Design a small stop for the front end of a slide's intermediate member. It takes 270 N when the inner member reaches full stroke, and 300 N the other way when that member pushes the slide shut.

Datum, slide shut: x from the slide's back, y rearward from its front, z from mid-height. The seat is a 1.2 mm steel web with its face at x = 5.2, starting at y = 3. It has a 6.1 mm hole at y = 9 and a 6.6 mm hole at y = 19. Behind it are 2.8 mm of free room.

The inner member's front tab presses at y = 1.2. At full stroke a springy hoop, with an opening 7 mm wide and its bar at x = 7.4 to 9.4, must be caught at y = 14. It must ride over when the member is pushed back in; for that, the bar's rear end is bevelled underneath, from x = 7.4 up to 8.9 over the last 3 mm. Screw heads pass at x = 10.6. A ball cage may creep forward and must be stopped at y = 25.

Indoors, greased. 50,000 a year.

I fasten this piece by heat staking, which saves screws and nuts and fits the 2.8 mm behind the web. That suggests a thermoplastic, and nylon (PA6) is tough enough for the knocks. The piece is injection moulded.

Two hollow studs, 6 mm with a 3 mm bore, go through the web and are formed into heads 8.4 mm wide and 1 mm high. The front stud fits closely and takes the load first: 300 N over 21 mm² is 14 MPa in shear. The looser rear hole allows for scatter in the studs' distance.

The lug is 6 mm wide, which leaves 0.5 mm each side in the hoop. It reaches x = 9.8, above the whole bar and 0.8 mm below the screw heads. Its rear face is square, to catch; its front starts at x = 8.5, 0.4 mm below the tip of the hoop's bevel, and slopes 1.3 mm over 3, to lift the hoop on the way in. The base is 16 mm wide and 1.2 thick, and ends at y = 25, where it stops the cage.

The model, in CadQuery:

```python
"""Buffer."""

import cadquery as cq

WIDTH = 14
MIDDLE_T = 1.2
RIDGE_X = 4.6
RIDGE_TOP = RIDGE_X + MIDDLE_T / 2
INNER_T = 1.2
STUD = 6
STUD_BORE = 3
STUD_HEAD = 8.4
STUD_HEAD_H = 1
BUFFER_W, BUFFER_T, BUFFER_REAR, BUFFER_STUDS = 16, 1.2, 25, (9, 19)
LUG_W, LUG_TOP, LUG_REAR, LUG_RAMP = 6, 9.8, 14, (1.3, 3)
staked = True

rise, run = LUG_RAMP
head_d, head_h = (STUD_HEAD, STUD_HEAD_H) if staked else (STUD, STUD_HEAD_H * (STUD_HEAD**2 - STUD_BORE**2) / (STUD**2 - STUD_BORE**2))

# base, which also stops the cage
base = (
    cq.Workplane("YZ", origin=(RIDGE_TOP, 0, 0))
    .center((INNER_T + BUFFER_REAR) / 2, 0)
    .rect(BUFFER_REAR - INNER_T, BUFFER_W)
    .extrude(BUFFER_T)
    .edges("|X")
    .fillet(1)
)

# lug, with a lead-in for the hoop
lug = (
    cq.Workplane("XY")
    .polyline([(RIDGE_TOP, INNER_T), (LUG_TOP - rise, INNER_T), (LUG_TOP, INNER_T + run), (LUG_TOP, LUG_REAR), (RIDGE_TOP, LUG_REAR)])
    .close()
    .extrude(LUG_W / 2, both=True)
)

# hollow studs
stud_points = [(y, 0) for y in BUFFER_STUDS]
stud_plane = cq.Workplane("YZ", origin=(RIDGE_TOP - MIDDLE_T, 0, 0))
studs = stud_plane.pushPoints(stud_points).circle(STUD / 2).extrude(MIDDLE_T)
heads = stud_plane.pushPoints(stud_points).circle(head_d / 2).extrude(-head_h)
bores = cq.Workplane("YZ").pushPoints(stud_points).circle(STUD_BORE / 2).extrude(WIDTH)

result = base.union(lug).union(studs).union(heads).cut(bores)
```
